Behind the oven chamber, 51 mm of fibre board needs a part that closes it in, steadies the chamber and carries the 1.4 kg fan motor on a welded bracket (138 × 90 mm, round the fan's axis).

Datum: the ground under the cabinet's front left corner, x right, y back, z up; the cabinet's underside is at z = 26. The board ends at y = 527. The piece goes in from behind, between a partition face at x = 145 and x = 790, z = 48 to 684. It is screwed (M4, y = 539) to the partition at z = 110 and 640, and to bearers with tops at z = 50, x = 231 and 731.

From the fan's axis (x = 478, z = 366), these pass through: 14 mm sleeve at the centre; 35 mm tubes 226 above and 242 below; 10 mm tubes 238 above, 70 and 130 left; a box spanner for 21 mm heater nuts 15 above, 110 and 150 left. Chamber mounts with 5.5 mm shoulder screws: 200 each way. The chamber grows 2.5 mm from its floor's middle, 265 below. A 6 mm rod drops in above the axis at y = 542.

One sheet can do all three jobs if it is stiff, so I fold a 20 mm wall backward along each edge of a 643 × 632 mm face. The walls also give the screws their place: the left one meets the partition, the lower one the bearers. The outline stays 2 mm inside the opening at the right, top and bottom.

It is 1 mm galvanised DX51D, punched and folded. It is hidden behind the insulation, so it needs no paint.

The chamber's growth shapes the holes. Each tube and the sleeve has 3 mm of room all round: 20, 41 and 16 mm holes. The four mounts run in 11 × 5.8 mm slots that point away from the middle of the chamber's floor, so a 5.5 mm shoulder can travel 2.75 mm either way while the chamber stays centred. The heater nuts get 32 mm holes, wide enough for a box spanner. A 12 mm hole in the upper wall lets the rod through.

The model, in OpenSCAD:

```openscad
// Retainer.

$fn = 96;

T = 1;
THICK = 1.5;
CLINCH_HOLE = 5.4;  // for an M4 clinch nut
WIDTH = 810;
FOOT = 26;
FLOOR = FOOT + THICK;
RIM = 20;
BAY = 144;  // the partition's face toward the electrics
AXIS_X = 478;  // middle of chamber and fan
AXIS_Z = 366;
STACK_X = 79;
BEARER_X = [STACK_X, 231, WIDTH - STACK_X];
BEARER_H = 22.5;
FRONT_Y = -67;
DOOR_T = 49;
DOOR_BACK = FRONT_Y + DOOR_T;
CHAMBER_H = 530;
CHAMBER_D = 440;
BAFFLE_Y = DOOR_BACK + T + CHAMBER_D;
STANDOFF = 51;
LINER_Y = BAFFLE_Y + T + STANDOFF;
RETAINER_Y = LINER_Y + T + STANDOFF;
RETAINER_FOOT = FLOOR + BEARER_H;
RETAINER_TOP = 682;
RETAINER_RIGHT = WIDTH - RIM - 2;
RETAINER_H = 20;
GROWTH = 2.5;  // of the chamber at 300 C, for which mounts, tubes and sleeve have room
SLIDE_SLOT = [11, 5.8];
TUBE_D = 35;
EXHAUST_UP = 226;
INLET_UP = -242;
SLEEVE_D = 14;
DAMPER_Y = 542;
HEATER_R = [110, 150];
HEATER_BEND = 15;
TEST_D = 10;
PM = [-1, 1];

// Places on the sheet, as [across, up] from the axis
PORTS = [[0, EXHAUST_UP], [0, INLET_UP]];
LINER_FOOT = [0, -CHAMBER_H / 2];  // stays where it is as the liner grows
RETAINER_SPOTS = [for (j = PM, i = PM) [i * 200, j * 200]];
PROBES = [[-70, 238], [-130, 238]];
HEATER_LEGS = [for (r = HEATER_R) [-r, HEATER_BEND]];

// Places on the walls
RETAINER_SIDE = [for (z = [110, 640]) [BAY + T, RETAINER_Y + 12, z]];
RETAINER_LOW = [for (i = [1, 2]) [BEARER_X[i], RETAINER_Y + 12, RETAINER_FOOT]];

module on_axis(p) {
    translate([AXIS_X + p[0], RETAINER_Y, AXIS_Z + p[1]])
        rotate([90, 0, 0])
            children();
}

module hole(d, reach = 4) {
    cylinder(d = d, h = 2 * reach, center = true);
}

module holes_on_axis(spots, d) {
    for (p = spots)
        on_axis(p) hole(d);
}

// Slots that point away from the place that stays still, so that what is screwed to them can grow.
module slide_slots(spots, still) {
    reach = (SLIDE_SLOT[0] - SLIDE_SLOT[1]) / 2;
    for (p = spots) {
        away = p - still;
        on_axis(p)
            rotate(atan2(away[1], away[0]))
                hull()
                    for (s = PM)
                        translate([s * reach, 0, 0])
                            hole(SLIDE_SLOT[1], 2);
    }
}

// A block's outline with its top on y = 0 and its two upper corners rounded.
module rounded_top(w, height, r) {
    hull() {
        for (s = PM)
            translate([s * (w / 2 - r), -r]) circle(r);
        translate([-w / 2, -height]) square([w, height - r]);
    }
}

// A sheet with a wall bent down at each side, at an inside radius of t.
module channel(w, height, length, t = T) {
    linear_extrude(length, center = true)
        difference() {
            rounded_top(w, height, 2 * t);
            translate([0, -t]) rounded_top(w - 2 * t, height, t);
        }
}

// A sheet w x h with its outer face on z = 0 and four walls toward -z, open at the corners.
module tray(w, h, height, t = T) {
    rotate([90, 0, 0]) channel(w, height, h - 4 * t, t);
    rotate([90, 0, 90]) channel(h, height, w - 4 * t, t);
}

module retainer() {
    left = BAY + T;
    right = RETAINER_RIGHT;
    low = RETAINER_FOOT;
    top = RETAINER_TOP;

    difference() {
        translate([(left + right) / 2, RETAINER_Y, (low + top) / 2])
            rotate([90, 0, 0])
                tray(right - left, top - low, RETAINER_H);

        holes_on_axis([[0, 0]], SLEEVE_D + 2 * GROWTH + 1);
        holes_on_axis(PORTS, TUBE_D + 2 * GROWTH + 1);
        holes_on_axis(PROBES, TEST_D + 2 * GROWTH + 1);
        holes_on_axis(HEATER_LEGS, 32);  // for a box spanner
        slide_slots(RETAINER_SPOTS, LINER_FOOT);

        // for the 6 mm rod, open to the wall's edge
        translate([AXIS_X, DAMPER_Y, top]) hole(12);

        for (p = RETAINER_LOW)
            translate(p) hole(4.5);
        for (p = RETAINER_SIDE)
            translate(p) rotate([0, 90, 0]) hole(CLINCH_HOLE);
    }
}

retainer();
```
